Pipes and valves for hot cleaner and water fill the rear bay of a wafer cleaner. Whatever leaks from them must be caught inside the machine.

- Lies on two bearers, 50 mm wide, with their middles at x = 417.5 and 1302.5. x = 0 is the inner face of the left cross rail; z = 0 is the bearers' top.
- Frame posts in front and behind leave 623.5 mm between them.
- At x = 1770 its right end meets an upright bulkhead plate and is sealed to it.
- A separate flat sheet closes each end tightly.
- The lowest cable opening in the bay's left wall begins at z = 50. Liquid must not reach it.
- One feed pump delivers 8 L/min into a broken line until a leak sensor on the tray's floor stops it.
- Liquids: water and a water-based glycol ether that may burn, both at 60 °C.
- One per machine, 12 a year.

A leak has to stay below the cable opening and leave time for the sensor to act. The tray is 40 mm deep, so its rim lies 10 mm under that opening. Inside it measures about 610 x 1762 x 38.5 mm, which is 41 L, or five minutes of the pump's 8 L/min.

I use 1.5 mm 304 sheet, laser cut and bent. Neither liquid attacks it, and it can't burn. Only the two long sides are folded, with an inside radius of 3 mm. The ends stay open for the separate sheets, each of which is welded in along one continuous seam. Folding all four sides would leave four open corners to close.

Without its strips the tray is 613.5 mm wide, which leaves 5 mm to the posts on each side. It starts 5 mm from the left cross rail and runs over the right one to x = 1770, so there is no gap before the bulkhead plate. It has no holes at all: the sensor is glued on, and the tray is welded to its bearers.

A plain tray doesn't catch every leak. At the front, the back and the left it leaves a 5 mm gap open to the floor. The bay's valve panels, 4 mm thick, end right above the front gap, so cleaner that runs down them falls past a plain tray. So these three rims each have a strip of the same sheet, welded on tight. It bridges the 55 mm to the bay's wall and rises 5 mm on the way, so that it drains into the tray and its outer edge stays 5 mm under the cable opening.

The strips are notched round the posts. They end 1 mm from the posts and from the front wall, and a tight weld fills that room. They also are welded to the bulkhead plate. They go on once the posts and the front wall stand, so that the posts' feet can be welded first.

The left wall is painted and bolted on later, and the lower rear panels come off for service. There the strips end 5 mm short, and a soft EPDM profile on their edge presses on the wall or panel and isn't stuck to it. Behind the one rear panel that is welded on, the profile slides in from the side. It may stand up to 3 mm above the strip, which leaves 2 mm to the cable opening.

The model, in OpenSCAD:

```openscad
// Drip tray. Here x = 0 is the middle of its length, which lies 887.5 mm from the left cross rail's inner face.
// y = 0 is midway between the front and rear posts, and z = 0 is the bearers' top.

$fn = 96;

SKIN = 1.5;
MAIN_W = 1820;
MAIN_D = 1400;
TUBE = 50;
FRONT_Y = SKIN;
MID_Y = (MAIN_D - TUBE) / 2;
BAY_D = MID_Y - FRONT_Y - TUBE;
DRIP_TRAY = [MAIN_W - TUBE - 5, BAY_D - 10, 40];  // it runs on between the right posts, up to the bulkhead plate
LONG_BEND_R = 3;
RIM_RISE = 5;
RIM_SEAL = 5;  // left free before the left wall and the rear panels, for the soft profile on the strips' edges
WELD_ROOM = 1;  // from the strips to the posts and the front wall
eps = 0.01;

// An upright outline from low to high, with its two bottom corners rounded.
module trough(width, low, high, r) {
    hull() {
        for (side = [-1, 1])
            translate([side * (width / 2 - r), low + r])
                circle(r);
        translate([-width / 2, low + r])
            square([width, high - low - r]);
    }
}

// Sheet from the brake: its bends have the inside radius r.
module folded(width, depth, t, r) {
    difference() {
        trough(width, 0, depth, r + t);
        trough(width - 2 * t, t, depth + eps, r);
    }
}

module tray_body(size) {
    length = size[0];
    width = size[1];
    depth = size[2];
    rotate([90, 0, 90])
        linear_extrude(length, center = true)
            folded(width, depth, SKIN, LONG_BEND_R);
}

// A strip along a rim, with x outward: it falls to the rim, and laps into the side under it.
module rim_strip(length, reach) {
    rotate([90, 0, 0])
        linear_extrude(length, center = true)
            polygon([[-SKIN / 2, 0], [0, 0], [reach, RIM_RISE], [reach, RIM_RISE - SKIN], [0, -SKIN], [-SKIN / 2, -SKIN]]);
}

// The strips on the left, front and rear rims, notched round the posts.
module rim_strips(size) {
    length = size[0];
    width = size[1];
    gap = (BAY_D - width) / 2;  // from the tray to the posts
    corner = gap - WELD_ROOM;
    translate([0, 0, size[2]])
        difference() {
            union() {
                translate([-length / 2, 0, 0])
                    rotate(180)
                        rim_strip(width + 2 * corner, gap + TUBE - RIM_SEAL);
                for (side = [-1, 1])
                    translate([-corner / 2, side * width / 2, 0])
                        rotate(side * 90)
                            rim_strip(length + corner, gap + TUBE - (side < 0 ? WELD_ROOM : RIM_SEAL));
            }
            for (x = [MAIN_W / 2, MAIN_W - TUBE / 2], side = [-1, 1])
                translate([x - MAIN_W + length / 2, side * (BAY_D + TUBE) / 2, 0])
                    cube(TUBE + 2 * WELD_ROOM, center = true);
            cube([length, width - 2 * SKIN, TUBE], center = true);  // the left end's sheet stands here
        }
}

rim_strips(DRIP_TRAY);
tray_body(DRIP_TRAY);
```
